The lower front of a bench wafer machine needs a removable cover for its front and both sides, earthed because mains wiring runs behind it, wiped by hand with dilute isopropanol and pushed with up to 20 N. In mm right of the middle, forward of the bulkhead and up from the base's underside, it fits round two plates, 302.6 wide and 303.8 deep with front corners of 10.8 radius, at heights 0 to 10 and 357 to 367, with M3 threads at mid-edge 40 and 250 forward, and posts with M4 threads at (±119, 179 up); deck strips limit it at 380. It shows a control panel 178 wide from 190 up and 226 wide from 288 to 344, presses an interlock plunger at (104, 216 up), and lets pass, down to 375 up, a sliding stage's rail (-101.5 to -89.5), rack (-80 to -71), pin (-40 to -37) and runner (75.5 to 81.5); 60 a year.

Repeated wiping with isopropanol would wear a painted cover, so I use 304 stainless sheet, 1.2 mm thick and brushed. A laser and a bending press make it without tooling of its own, which suits 60 a year.

One sheet wraps the front and both sides, 380 mm high. Its two front corners are bent to 12 mm outside, so that they follow the plates' 10.8 mm corners. Two screws in front and four on each side hold it to posts and plates, which also back the thin sheet. The plates are anodised, which insulates, so toothed washers under the four lower side screws earth the cover to the base, whose threads are masked from the anodising.

The window is a T. A plain rectangle as wide as its upper part would cut away the sheet that presses the interlock, 104 mm from the middle. The controls stay on the panel behind, so the cover comes off without a wire.

Notches 6.5 and 12 mm deep in the top edge let rail, rack, pin and runner pass. Nothing passes the one from -3 to 6, which can be left out. The sheet is too large to tumble, so brushing breaks every cut edge by 0.3 mm before it is passivated.

The part in CadQuery (millimetres):

```python
"""Cabinet: x to the right, y to the rear from the bulkhead, z up from the base's underside.

The constants' heights count from the bench, which lies FOOT_H below that."""

import cadquery as cq

SIDES = (-1, 1)
CLEAR = {2: 2.4, 3: 3.4, 4: 4.5, 5: 5.5, 6: 6.6, 8: 9}
HALF = 152.5
DEPTH = 305
CORNER_R = 12
SKIN = 1.2
SKIN_EDGE = 0.3  # brushing breaks all cut edges by this
INNER = HALF - SKIN
INNER_FRONT = SKIN - DEPTH
FOOT_H = 10
BASE_T = 10
DECK_TOP = 405
DECK_T = 15
DECK_Z = DECK_TOP - DECK_T
SUB_TOP = 377
SUB_T = 10
SUB_Z = SUB_TOP - SUB_T
POST_X = 119
CABINET_SCREW_Z = 189
CABINET_NOTCHES = [(-106, -88, 12), (-88, -69, 6.5), (-41, -36, 6.5), (-3, 6, 6.5), (74.5, 82.5, 6.5)]
CABINET_SIDE_Y = (-250, -40)
WINDOW_R, WINDOW_HALF, WINDOW_EAR_HALF, WINDOW_Z, WINDOW_EAR_Z, WINDOW_TOP = 7, 89, 113, 200, 298, 354
HEIGHT = DECK_Z - FOOT_H


def block(half, front, radius):
    """A full-height block from the open back to front, its front corners rounded."""
    return (
        cq.Workplane("XY")
        .center(0, front / 2)
        .rect(2 * half, -front)
        .extrude(HEIGHT)
        .edges("|Z and <Y")
        .fillet(radius)
    )


def span(u0, u1, v0, v1):
    """A rectangle between its edges, through the front skin."""
    return (
        cq.Workplane("XZ", origin=(0, -DEPTH, 0))
        .center((u0 + u1) / 2, (v0 + v1) / 2)
        .rect(u1 - u0, v1 - v0)
        .extrude(-SKIN)
    )


def cabinet_as_cut():
    cabinet = block(HALF, -DEPTH, CORNER_R).cut(block(INNER, INNER_FRONT, CORNER_R - SKIN))
    for half, z in ((WINDOW_HALF, WINDOW_Z), (WINDOW_EAR_HALF, WINDOW_EAR_Z)):  # the panel's window
        window = span(-half, half, z - FOOT_H, WINDOW_TOP - FOOT_H).edges("|Y").fillet(WINDOW_R)
        cabinet = cabinet.cut(window)
    for x0, x1, deep in CABINET_NOTCHES:  # ways for what hangs under the stage
        cabinet = cabinet.cut(span(x0, x1, HEIGHT - deep, HEIGHT))
    front_holes = (
        cq.Workplane("XZ", origin=(0, -DEPTH, 0))
        .pushPoints([(s * POST_X, CABINET_SCREW_Z - FOOT_H) for s in SIDES])
        .circle(CLEAR[4] / 2)
        .extrude(-SKIN)
    )
    side_holes = (
        cq.Workplane("YZ", origin=(-HALF, 0, 0))
        .pushPoints([(y, z) for y in CABINET_SIDE_Y for z in (BASE_T / 2, SUB_Z + SUB_T / 2 - FOOT_H)])
        .circle(CLEAR[3] / 2)
        .extrude(2 * HALF)
    )
    return cabinet.cut(front_holes).cut(side_holes)


def is_rim(edge):
    """True for the long edges of the cuts, not those across the skin or along the bends."""
    across = edge.Length() < 2 * SKIN
    bend = edge.Length() > HEIGHT - 1 and edge.Center().y < -DEPTH / 2
    return not across and not bend


result = cabinet_as_cut().edges().filter(is_rim).chamfer(SKIN_EDGE)
```
